Two pivots of a light whirling arm each need one of these, so two a year. In both, a 22 mm wide block is locked on it and two ball bearings of 6 mm bore are bonded on with their middles 14 mm to each side of the block's middle; the plates that hold the bearings end 18.5 mm from the middle. At one pivot the part also drives a hollow-shaft angle sensor, whose 6 mm rotor lies between 20.5 and 27.5 mm from the middle on one side; the load is 115 N, and the bonded fits must stay true without a coating.

The load hardly bends it: half of 115 N over the 3 mm from block to bearing is 173 N mm, or 8 MPa in a 6 mm pin. So the fits and the length decide.

I turn it from 303 stainless, which cuts cleanly and needs no plating that would change the diameter. At 5.98 mm it leaves 0.02 mm in the bearings for retaining compound.

At the sensor's pivot it must run from the outside of one plate to beyond the rotor: 18.5 + 27.5 = 46 mm. I make it 48 mm, so it stands 2 mm out of the sensor and can be gripped. The other pivot could do with 37 mm, but the same pin set in the middle sticks out only 5.5 mm on each side. One length then serves both. The ends have 0.5 mm chamfers to enter the bearings.

CAD program (build123d, mm):

```python
"""Short axle, along z from its end at z = 0. The block's middle lies at z = 18.5 at the sensor's pivot and at z = 24 at the other."""

from functools import cache
from build123d import *

BEARING_BOND = 0.02  # on a seat or off an axle whose bearing is fixed with retaining compound
AXLE_D = 6
SHORT_AXLE = 48


def turned(*points):
    """Revolves a half section of (diameter, z) points about Z."""
    with BuildSketch(Plane.XZ) as half:
        Polygon(*[(d / 2, z) for d, z in points], align=None)
    revolve(half.sketch, Axis.Z)


def sleeve(outline, bore=0):
    """A turned piece from its outline of (diameter, z), which runs from one end to the other."""
    with BuildPart() as part:
        turned((bore, outline[0][1]), *outline, (bore, outline[-1][1]))
    return part.part


def pin_outline(d, length, edge):
    return [(d - 2 * edge, length), (d, length - edge), (d, edge), (d - 2 * edge, 0)]


def axle_outline(length, d=AXLE_D):
    return pin_outline(d - BEARING_BOND, length, 0.5)


@cache
def make_short_axle():
    return sleeve(axle_outline(SHORT_AXLE))


result = make_short_axle()
```
